- Body of a hollow rotary table; carries every other unit. Heights count from the bench.
- Bench: four M12 on a 150 mm square.
- Main bearing, 165 x 22 mm: sits with a 1 mm shim at 89.5 mm; ten M5 on 148 mm.
- Seal above it: 165 x 13 mm, top at 126 mm.
- Gear wheel below it: 135 mm, must lift out upwards.
- Bottom cover: 138 mm spigot, 172 mm flange seated at 6.5 mm, six M5 on 158 mm.
- Reducer: axis 50 mm high, face 90 mm from the table axis; 76 mm pilot, 13 mm long; 54 mm pinion; four M6 on 100 mm at 45°; 5 mm dowel on 91 mm, to the right and 32° above level, seen from the reducer.
- Sensor bracket: two M3, 20 mm apart, 115 mm high, on the reducer's side and on the two sides square to it.
- Loads: 13.5 kN down or sideways, 1,420 N m tilt.
- Splash and dust. Foot within 200 mm square; at most 5 kg.
- 500 a year.

The 5 kg limit points to aluminium: this shape weighs about 3.5 kg in 6061 and 9.2 kg in iron. At 500 a year I mill it from billet. The bore for seal and bearing, its ledge and the cover's register are turned in one chucking, so they share an axis.

The body is an octagon, 180 mm across flats. Its slanted faces stand 16 mm from the bench bolts' centres, which leaves room for their heads, and its straight ones take reducer and bracket. One 165 mm bore serves bearing and seal and leaves 7.5 mm of wall at the flats, so the bracket's M3 holes are blind.

The ledge is open to 138 mm, and the wheel passes with 1.5 mm to spare. Tilt pulls 4 x 1,420/(10 x 0.148) = 3.8 kN on a bearing screw, so the M5 threads are 14 mm deep. The thinnest places lie round the pilot bore: 1.5 mm up to the ledge, and 1.1 mm between its floor and two of the bearing's threads. A shallow cross milled under the 35 mm foot leaves it standing on four corner pads.

The part in CadQuery (millimetres):

```python
"""Housing."""

import math

import cadquery as cq

PITCH = {3: 0.5, 4: 0.7, 5: 0.8, 6: 1.0, 8: 1.25, 10: 1.5}
# A tap is its size and the depths of the thread and of the core hole
SEAT_PLAY = 0.02  # on the main bearing's seat, H7
PRESS = 0.03  # off the hole of a pin
EDGE = 0.5
CORD_LEAD_IN = (1.5, 2.6)  # where a 2 mm O-ring enters
MAIN_BEARING = (80, 165, 22)  # bore, outside, width
OUTER_CIRCLE = 148
RACE_HOLES = 10
WIDTH, TOP_Z = 180, 126
FACE_Y = WIDTH / 2
FOOT_Z, FOOT_CORNER = 35, 15
FOOT_HOLE, FOOT_PITCH = 13, 150  # for M12
RELIEF_WIDTH, RELIEF_DEPTH = 86, 1  # leaves a pad under each corner
PAD_WIDTH, PAD_Z, PAD_BLEND = 90, 94, 11
AXIS_Z = 50
CAVITY, LEDGE_Z, OUTER_TAP = 138, 89.5, (5, 14, 16)
PINION_HOLE, PILOT, PILOT_DEPTH = 58, 76, 16
REDUCER_CIRCLE, REDUCER_TAP = 100, (6, 12, 14)
LOCATOR = 5
LOCATOR_DEPTH = 7
LOCATOR_CIRCLE = 91
LOCATOR_ANGLE = 32
BRACKET_PITCH, BRACKET_Z, BRACKET_TAP = 20, 115, (3, 5.4, 6.3)
COVER_RECESS = 172.4
COVER_SEAT_Z = 6.5
COVER_CIRCLE = 158
COVER_SCREWS = 6
COVER_TAP = (5, 12.5, 15)


def tapped(points, tap):
    size, thread, drilled = tap
    return points.cboreHole(core(size), size, thread, drilled)


def mouthed_holes(face, centres, diameter, depth, mouth, core_diameter, core_depth):
    """Holes with a 90 degree mouth, with the drilled hole running on."""
    return (
        face.pushPoints(centres)
        .cskHole(diameter, diameter + 2 * mouth, 90, depth)
        .pushPoints(centres)
        .hole(core_diameter, core_depth)
    )


def core(size):
    return round(size - PITCH[size] + 0.01, 1)


def top(z):
    return cq.Workplane("XY", origin=(0, 0, z))


def underside(z):
    return cq.Workplane(cq.Plane(origin=(0, 0, z), xDir=(1, 0, 0), normal=(0, 0, -1)))


def side(angle, z):
    """A flat of the housing, at that angle from the reducer's; y is up."""
    c, s = math.cos(math.radians(angle)), math.sin(math.radians(angle))
    return cq.Workplane(cq.Plane(origin=(-FACE_Y * s, FACE_Y * c, z), xDir=(-c, -s, 0), normal=(-s, c, 0)))


def cut_square(size, corner, height):
    return cq.Workplane("XY").rect(size, size).extrude(height).edges("|Z").chamfer(corner)


def octagon(height):
    return cut_square(WIDTH, WIDTH / 2 * (1 - math.tan(math.radians(22.5))), height)


def housing_bores():
    """One bore takes the main bearing and, above it, the top seal."""
    seat = (MAIN_BEARING[1] + SEAT_PLAY) / 2
    across, along = CORD_LEAD_IN
    return (
        cq.Workplane("XZ")
        .polyline([
            (0, 0),
            (COVER_RECESS / 2, 0),
            (COVER_RECESS / 2, COVER_SEAT_Z),
            (CAVITY / 2 + across, COVER_SEAT_Z),
            (CAVITY / 2, COVER_SEAT_Z + along),
            (CAVITY / 2, LEDGE_Z - 0.3),
            (CAVITY / 2 + 0.3, LEDGE_Z),
            (seat, LEDGE_Z),
            (seat, TOP_Z - 0.8),
            (seat + 0.8, TOP_Z),
            (seat + 0.8, TOP_Z + 1),
            (0, TOP_Z + 1),
        ])
        .close()
        .revolve(360, (0, 0, 0), (0, 1, 0))
    )


def pinion_bores():
    across, along = CORD_LEAD_IN
    return (
        cq.Workplane("XY", origin=(0, 0, AXIS_Z))
        .polyline([
            (0, FACE_Y / 2),
            (PINION_HOLE / 2, FACE_Y / 2),
            (PINION_HOLE / 2, FACE_Y - PILOT_DEPTH),
            (PILOT / 2, FACE_Y - PILOT_DEPTH),
            (PILOT / 2, FACE_Y - along),
            (PILOT / 2 + across, FACE_Y),
            (0, FACE_Y),
        ])
        .close()
        .revolve(360, (0, 0, 0), (0, 1, 0))
    )


def make_housing():
    body = octagon(TOP_Z).faces(">Z").edges().chamfer(EDGE)
    pad = (
        octagon(PAD_Z)
        .union(cq.Workplane("XY").box(PAD_WIDTH, FACE_Y, PAD_Z, centered=(True, False, False)))
        .edges("|Z")
        .filter(lambda e: abs(abs(e.Center().x) - PAD_WIDTH / 2) < 0.01 and e.Center().y < FACE_Y - 1)
        .fillet(PAD_BLEND)
    )
    foot = cut_square(WIDTH, FOOT_CORNER, FOOT_Z)
    relief = (
        cq.Workplane("XY")
        .box(WIDTH, RELIEF_WIDTH, RELIEF_DEPTH, centered=(True, True, False))
        .union(cq.Workplane("XY").box(RELIEF_WIDTH, WIDTH, RELIEF_DEPTH, centered=(True, True, False)))
    )
    housing = body.union(pad).union(foot).cut(relief).cut(housing_bores()).cut(pinion_bores())

    housing = (
        housing.copyWorkplane(top(FOOT_Z))
        .rarray(FOOT_PITCH, FOOT_PITCH, 2, 2)
        .hole(FOOT_HOLE, FOOT_Z)
    )
    housing = tapped(housing.copyWorkplane(top(LEDGE_Z)).polarArray(OUTER_CIRCLE / 2, 0, 360, RACE_HOLES), OUTER_TAP)
    housing = tapped(
        housing.copyWorkplane(underside(COVER_SEAT_Z)).polarArray(COVER_CIRCLE / 2, 0, 360, COVER_SCREWS), COVER_TAP)
    housing = tapped(housing.copyWorkplane(side(0, AXIS_Z)).polarArray(REDUCER_CIRCLE / 2, 45, 360, 4), REDUCER_TAP)

    a = math.radians(LOCATOR_ANGLE)
    locator_holes = [(LOCATOR_CIRCLE / 2 * math.cos(a), LOCATOR_CIRCLE / 2 * math.sin(a))]
    housing = mouthed_holes(
        housing.copyWorkplane(side(0, AXIS_Z)), locator_holes,
        LOCATOR - PRESS, LOCATOR_DEPTH, 0.3, LOCATOR - 0.1, LOCATOR_DEPTH + 1)

    size, thread, drilled = BRACKET_TAP
    bracket_holes = [(-BRACKET_PITCH / 2, 0), (BRACKET_PITCH / 2, 0)]
    for angle in (0, 90, -90):
        housing = mouthed_holes(
            housing.copyWorkplane(side(angle, BRACKET_Z)), bracket_holes,
            size, thread, 0.2, core(size), drilled)
    return housing


result = make_housing()
```
